A 12 V solenoid on an outdoor hydraulic valve needs a stationary pole that attracts its armature, holds its tube on the valve and backs two return springs. Measured outward from the outer face of a 10 mm flange (M22 x 1.5, with a recess 23.2 mm wide and 2.65 mm deep for a 20 x 2 mm O-ring), the springs, 11.2 and 16.5 mm across, end at 4 mm; the coil, with a 20.2 mm bore opening to 22 mm at its end, is clamped inward against a stop at 9.5 mm; and a stainless tube, 20 mm outside and 18.4 mm inside, is welded on at 32 mm. The 16.4 mm armature's face travels from 40.1 to 37.1 mm, pushing a 5 mm pin inward through the pole, and meets 54 N of extra spring load after 2 mm; oil inside peaks at 50 bar, and 16,000 are needed a year.

The pole must carry flux, take a weld and hold 50 bar. S235 is magnetic and weldable, and every feature is round, so it is turned. It is zinc plated before the tube is closed, all but the edge to be welded, because zinc would spoil the weld.

A 27 mm collar seats on the flange and stops the coil outside its 22 mm mouth. The 17 mm spring bore leaves 1.5 mm of wall at the O-ring groove. There 50 bar on the 23.2 mm seal pulls with 2,110 N on 87 mm², or 24 N/mm². Beyond the springs only a 6 mm hole for the pin continues, which leaves the steel for flux.

An 18.35 mm spigot centres the tube for welding. Its end is a rim 1.2 mm high with a 16.7 mm bore, 0.15 mm clear of the armature all round. The armature enters it after 1.9 mm, so the pull rises just before the second spring is met.

CAD program (build123d, mm):

```python
"""Fixed core."""

from build123d import *

POCKET_DEEP = 6
SEAL_W = 2.65
WASHER_T = 1
CENTRING = dict(wire=1.3, outer=11.2, active_coils=4.5, free_length=22, fitted_length=19)  # 20 N, and 40 N shifted
FLANGE_T = 10
CORE_THREAD = 22
CORE_SEAL = (20, 2)
NOSE_L = 9.5
COLLAR_D, COLLAR_L = 27, 9.5
TUBE_D = 20
TUBE_WALL = 0.8
SPIGOT_D = TUBE_D - 2 * TUBE_WALL - 0.05
TUBE_AT, POLE_AT, RIM_AT, CUP_D, PIN_HOLE, SPRING_BORE = 32, 37, 38.2, 16.7, 6, 17  # on the core
SPRING_FLOOR = CENTRING["fitted_length"] + WASHER_T - POCKET_DEEP - FLANGE_T
LOW = (Align.CENTER, Align.CENTER, Align.MIN)
CUT = Mode.SUBTRACT


def turned(outline, mode=Mode.ADD):
    """Revolves an outline of (diameter, z) about Z."""
    points = [(0, outline[0][1]), *((d / 2, z) for d, z in outline), (0, outline[-1][1])]
    with BuildSketch(Plane.XZ) as half:
        Polygon(*dict.fromkeys(points), align=None)
    revolve(half.sketch, Axis.Z, mode=mode)


def rod(d, start, end, plane=Plane.XY, mode=Mode.ADD):
    with Locations(plane.offset(min(start, end))):
        Cylinder(d / 2, abs(end - start), align=LOW, mode=mode)


def groove(root, start, width):
    with BuildSketch(Plane.XY.offset(start)) as ring:
        Circle(root)
        Circle(root / 2, mode=CUT)
    extrude(ring.sketch, width, mode=CUT)


CORE_NOSE = [(CORE_THREAD - 2, -NOSE_L), (CORE_THREAD, 1 - NOSE_L), (CORE_THREAD, 0),
             (COLLAR_D - 0.6, 0), (COLLAR_D, 0.3), (COLLAR_D, COLLAR_L - 0.3)]
CORE_POLE = [(COLLAR_D - 0.6, COLLAR_L), (TUBE_D, COLLAR_L), (TUBE_D, TUBE_AT), (SPIGOT_D, TUBE_AT),
             (SPIGOT_D, RIM_AT)]  # the armature enters the thin rim just before the second spring is met, which raises the pull there

with BuildPart() as part:
    turned(CORE_NOSE + CORE_POLE)
    groove(CORE_SEAL[0], -SEAL_W, SEAL_W)
    rod(PIN_HOLE, -NOSE_L, RIM_AT, mode=CUT)
    rod(SPRING_BORE, -NOSE_L, SPRING_FLOOR, mode=CUT)
    rod(CUP_D, POLE_AT, RIM_AT, mode=CUT)

result = part.part
```
